- Front half of the handle of a toy grabber. A child's palm pushes on its rear bar while three fingers draw a trigger towards it.
- Datum: arm's centreline x = 0, handle's rear y = 0, parting plane z = 0, front +z.
- Back half: bosses with faces at z = -3, at (0, 107), (0, 127), (-41.5, 85), (31, 83.5), (32, 19.5) and (-40.5, 17). Screws 2.3 x 8 come through, 6.4 mm proud.
- Arm: tube 23 x 11.5, corners 4.4, from y = 97 upwards. Its front wall has 5.1 mm holes at y = 107 and 127. A 1.8 mm rod runs at x = 3.8.
- Trigger: body from x = -36.8 to 25.8. Side tabs 3.4 thick, y = 47.5 to 67.5 at rest, slide 16 mm rearwards, until the toy's fingers pinch its thumb, and need 2 mm to spare. Their runners, y = 40.5 to 77.5, reach x = -46.8 and 35.3.
- Loads: 100 N squeeze, 70 N pull on the arm.
- Damp hands; 200,000 a year.

The half must guide a slide, clamp a tube and look like a robot's grip, all in one piece. Injection-moulded ABS does this: a shell 8 mm deep with 2 mm walls and 1.5° of draft.

- **Legs** are 10.5 mm wide, hollow for the runners. Slots at the parting leave 0.2 mm over the tabs. Their front ends stop the trigger at rest. Their rear ends would stop it after 18 mm, 2 mm beyond its stroke.
- **Posts**, 4.6 mm thick, reach down to the six bosses. Their 1.8 mm pilots are 7.5 mm deep for 6.4 mm of screw. The two on the centreline pass through the tube's holes and lock it against the pull.
- **Socket:** the two halves together are 0.1 mm shallower than the tube, so they grip it.
- **Lip:** 0.9 mm thick and 1.2 mm high, it locates the back half.
- **Ornament** is 0.6 mm deep, which leaves 1.4 mm of wall. The grooves across the rear bar also give the palm some hold.

The part in FreeCAD (millimetres):

```python
"""Handle front."""

import FreeCAD as App
import Part
from FreeCAD import Vector
from math import copysign, radians, sin, tan

WALL, RIB, DRAFT, PLAY = 2, 1.2, 1.5, 0.2
HALF = 8  # depth of the shell
LIP_W, LIP_H = 0.9, 1.2
RELIEF = 0.6  # depth of the ornament
SCREW_L = 8
PILOT_D = 1.8
POST_D = 4.6
BOSS_FACE = -3
SHAFT_W, SHAFT_H, SHAFT_R = 23, 11.5, 4.4
SHAFT_FROM = 97
END_PLAY = 0.4
ROD_D, ROD_X = 1.8, 3.8
SHAFT_SQUEEZE = 0.1  # the shells close so much on the tube
SLOT_TRAVEL = 18
NECK_W, NECK_TOP, HANDLE_EDGE = 32, 137, 2.4
LEG_W, WINDOW_LEFT, WINDOW_RIGHT = 10.5, -38.5, 27
HANDLE = [(-NECK_W / 2, NECK_TOP, 3), (-NECK_W / 2, 104, 1), (-32, 101.5, 38), (WINDOW_LEFT - LEG_W, 88, 16),
          (WINDOW_LEFT - LEG_W, 28.5, 3), (-56, 22, 14), (-56, 7.5, 13), (-45.5, -1.5, 13), (-30, 3.2, 10), (-9, 0, 45),
          (19.5, 10.8, 4), (33, 6, 10), (42, 11.5, 9), (42, 22, 10), (WINDOW_RIGHT + LEG_W, 29, 8), (WINDOW_RIGHT + LEG_W, 86, 14),
          (27, 97.5, 30), (NECK_W / 2, 101.5, 1), (NECK_W / 2, NECK_TOP, 3)]
WINDOW = [(WINDOW_LEFT, 80.5, 9), (-30, 89, 16), (16, 89, 26), (WINDOW_RIGHT, 79.5, 7), (WINDOW_RIGHT, 25, 7),
          (-8, 28, 45), (WINDOW_LEFT, 20.5, 11)]
NECK_RING, NECK_GROOVES, GROOVE_H = (0, 107), (115, 123, 131), 3.2
SHOULDER_SCREWS, SMALL_LOBE, LARGE_LOBE = [(-41.5, 85), (31, 83.5)], (32, 19.5), (-40.5, 17)
NECK_SCREWS = [NECK_RING, (0, sum(NECK_GROOVES[1:]) / 2)]  # through the shaft
HANDLE_SCREWS = [*NECK_SCREWS, *SHOULDER_SCREWS, SMALL_LOBE, LARGE_LOBE]
RINGS = [NECK_RING, *SHOULDER_SCREWS, SMALL_LOBE, (-7.8, NECK_GROOVES[2]), (7.8, NECK_GROOVES[2])]
RING_R, LOBE_RING_R = 3, 7.8
SHOULDER_MARKS = [((-33, 92.5), 22), ((24, 91), -25)]
GRIP_X, GRIP_PITCH, GRIP_TOPS = -28.5, 3.1, [11.5, 17, 20, 21.5, 22.5, 23, *[24] * 7, *[23.5] * 4]
PANEL_X, PANEL_Y, PANEL_L, PANEL_STUD_PITCH = 30.5, 55.5, 38, 15.5
TRIGGER_Y = 47.5
TAB_L = 20
TAB_T = 3.4
RUNNER = (-7, 30)


def outline(corners, inset=0):
    """A closed wire through rows of x, y and corner radius, shifted by inset to the left of its course."""
    points = [Vector(x, y, 0) for x, y, _ in corners]
    edges = []
    first = last = None
    for k, (_, _, radius) in enumerate(corners):
        back = (points[k - 1] - points[k]).normalize()
        ahead = (points[(k + 1) % len(points)] - points[k]).normalize()
        inward = (back + ahead).normalize()
        half = back.getAngle(ahead) / 2
        shift = copysign(1, ahead.cross(back).z) * inset  # a left turn tightens, a right turn widens
        corner = points[k] + inward * (shift / sin(half))
        radius -= shift
        start = corner + back * (radius / tan(half))
        if k:
            edges.append(Part.LineSegment(last, start).toShape())
        else:
            first = start
        last = start
        if radius:
            middle = corner + inward * (radius / sin(half) - radius)
            end = corner + ahead * (radius / tan(half))
            edges.append(Part.Arc(start, middle, end).toShape())
            last = end
    edges.append(Part.LineSegment(last, first).toShape())
    return Part.Wire(edges)


def block(x, y, z):
    """A box between three pairs of limits."""
    return Part.makeBox(x[1] - x[0], y[1] - y[0], z[1] - z[0], Vector(x[0], y[0], z[0]))


def rib(x, y, z):
    """A drafted rib between two pairs of limits, from its crest z[0] to its root z[1]."""
    radius = 0.01  # at the crest, growing with the draft
    corners = [(x[0], y[0], radius), (x[1], y[0], radius), (x[1], y[1], radius), (x[0], y[1], radius)]
    flare = (z[1] - z[0]) * tan(radians(0.6))
    return Part.makeLoft([outline(corners).translated(Vector(0, 0, z[0])),
                          outline(corners, -flare).translated(Vector(0, 0, z[1]))], True, True)


def placed(shape, points, z=0):
    """Copies of a shape at points of one height."""
    return [shape.translated(Vector(x, y, z)) for x, y in points]


def socket(start, end):
    """The room of the shaft in a pair of shells, whose end wall and cradle clamp it."""
    low, high = start - END_PLAY, end + END_PLAY
    lean = SHAFT_H * tan(radians(0.6))
    profile = [(low, 0), (low + lean, SHAFT_H), (high - lean, SHAFT_H),
               (high, 0), (high - lean, -SHAFT_H), (low + lean, -SHAFT_H), (low, 0)]
    ends = Part.Face(Part.makePolygon([Vector(-SHAFT_W, y, z) for y, z in profile])).extrude(Vector(2 * SHAFT_W, 0, 0))
    height = SHAFT_H - SHAFT_SQUEEZE
    room = block((-SHAFT_W / 2, SHAFT_W / 2), (low, high), (-height / 2, height / 2))
    along = [edge for edge in room.Edges if abs(edge.Vertexes[0].Y - edge.Vertexes[1].Y) > 1]
    return room.makeFillet(SHAFT_R, along).common(ends)


def girdle(width, edge, y, length, ends, middle):
    """A length of neck, drawn in by one amount at its ends and by another between them."""
    half, slope = length / 2, abs(ends - middle)
    sections = []
    for step, inset in ((-half, ends), (slope - half, middle), (half - slope, middle), (half, ends)):
        x, z = width / 2 - inset, HALF - inset
        top = x - z * tan(radians(DRAFT))
        section = outline([(-x, 0, 0), (x, 0, 0), (top, z, edge - inset), (-top, z, edge - inset)])
        section.Placement = App.Placement(Vector(0, y + step, 0), App.Rotation(Vector(1, 0, 0), 90))
        sections.append(section)
    return Part.makeLoft(sections, True, True)


def pilot():
    """The tapered hole in which a screw cuts its thread."""
    return Part.makeCone(PILOT_D / 2 + 0.04, PILOT_D / 2 - 0.04, SCREW_L - 0.5, Vector(0, 0, BOSS_FACE))


def post():
    """Screw post of a front shell."""
    height = HALF - WALL / 2 - BOSS_FACE
    return Part.makeCone(POST_D / 2, POST_D / 2 + height * tan(radians(0.6)), height,
                         Vector(0, 0, BOSS_FACE)).cut(pilot())


def handle_plan(inset):
    return Part.Face(outline(HANDLE, inset)).cut(Part.Face(outline(WINDOW, inset)))


def handle_rim(outer, inner, short=0):
    """Lip along the rim, which ends under the neck's grooves."""
    end = NECK_GROOVES[0] - GROOVE_H - short
    down = Vector(0, 0, -LIP_H)
    return (handle_plan(outer).extrude(down)
            .cut(handle_plan(inner).extrude(down))
            .cut(block((-NECK_W, NECK_W), (end, end + NECK_W), (-LIP_H, 0))))


def handle_form(inset):
    height = HALF - inset
    top_inset = inset + height * tan(radians(DRAFT))
    body, window = [
        Part.makeLoft([outline(corners, inset), outline(corners, top_inset).translated(Vector(0, 0, height))], True, True)
        for corners in (HANDLE, WINDOW)]
    form = body.cut(window)
    top = max(form.Faces, key=lambda face: face.CenterOfMass.z)
    return form.makeFillet(max(HANDLE_EDGE - inset, 0.6), top.Edges)


def handle_openings():
    """Shaft socket, a rod passage wide enough to leave the guiding to the trigger, and the trigger's slots."""
    tab, rod = TAB_T / 2 + PLAY, ROD_D / 2 + 4 * PLAY
    return [socket(SHAFT_FROM, NECK_TOP + 1),
            block((ROD_X - rod, ROD_X + rod), (85, SHAFT_FROM + 1), (-rod, rod)),
            block((WINDOW_LEFT - 2 * WALL, WINDOW_RIGHT + 2 * WALL), (TRIGGER_Y - SLOT_TRAVEL, TRIGGER_Y + TAB_L), (-tab, tab))]


def furrow(width, length):
    """A recess with sides at 45 degrees, from z = 0 down to the depth of the ornament."""
    x, y = width / 2, length / 2
    return (Part.makeWedge(-x, 0, -y, RELIEF - y, RELIEF - x, x, RELIEF, y, y - RELIEF, x - RELIEF)
            .rotated(Vector(0, 0, 0), Vector(1, 0, 0), -90))


def handle_shell():
    """What both halves of the handle share."""
    shell = handle_form(0)
    for y in NECK_GROOVES:
        shell = shell.cut(
            block((-NECK_W, NECK_W), (y - GROOVE_H / 2, y + GROOVE_H / 2), (0, 2 * HALF))
            .cut(girdle(NECK_W, HANDLE_EDGE, y, GROOVE_H, -PLAY, RELIEF)))

    # grooves between the ribs of the rear bar and on the shoulders, and the panel
    grips = [(GRIP_X + k * GRIP_PITCH, top - 25 / 2) for k, top in enumerate(GRIP_TOPS)]
    shell = shell.cut(placed(furrow(2, 25), grips, HALF))
    for (x, y), slant in SHOULDER_MARKS:
        shell = shell.cut([
            mark.rotated(Vector(0, 0, 0), Vector(0, 0, 1), slant).translated(Vector(x, y, HALF))
            for mark in placed(furrow(1.7, 18), [(-2.4, 0), (0, 0), (2.4, 0)])])
    shell = shell.cut(furrow(LEG_W, PANEL_L).translated(Vector(PANEL_X + LEG_W / 2, PANEL_Y, HALF)))
    studs = [(PANEL_X + 2.7, PANEL_Y + k * PANEL_STUD_PITCH) for k in (-1, 0, 1)]
    shell = shell.fuse(placed(Part.makeSphere(1.4), studs, HALF - 1.3))

    shell = shell.cut(handle_form(WALL))
    cradle = SHAFT_W / 2 + RIB + PLAY
    shell = shell.fuse(rib((-cradle, cradle), (SHAFT_FROM - END_PLAY - RIB, SHAFT_FROM + WALL), (0, HALF - WALL / 2)))
    for x in (WINDOW_LEFT - LEG_W + WALL - RIB, WINDOW_RIGHT + LEG_W - WALL):  # carry the runners' guides on into the lobes
        shell = shell.fuse(
            rib((x, x + RIB), (TRIGGER_Y + RUNNER[0] - SLOT_TRAVEL, TRIGGER_Y + 2 * RUNNER[0]), (0, HALF - WALL / 2)))
    return shell


def ring_groove(radius):
    wide = 2.4 / 2
    narrow = wide - 2 * RELIEF / tan(radians(52))
    base = Vector(0, 0, -RELIEF)
    return (Part.makeCone(radius + narrow, radius + wide, 2 * RELIEF, base)
            .cut(Part.makeCone(radius - narrow, radius - wide, 2 * RELIEF, base)))


front = handle_shell().fuse(handle_rim(WALL - LIP_W, WALL, PLAY))
for opening in handle_openings():
    front = front.cut(opening)

dimple = Part.makeCone(0.6, 2.2, 2 * RELIEF, Vector(0, 0, -RELIEF))
front = (
    front
    .fuse(placed(Part.makeCylinder(RING_R, WALL / 2), RINGS, HALF - WALL / 2))
    .cut(placed(ring_groove(RING_R), RINGS, HALF))
    .cut(placed(dimple, RINGS, HALF))
    .cut(placed(ring_groove(LOBE_RING_R), [LARGE_LOBE], HALF))
    .fuse(placed(post(), HANDLE_SCREWS))
    .removeSplitter()
)

result = front
Part.show(result)
```
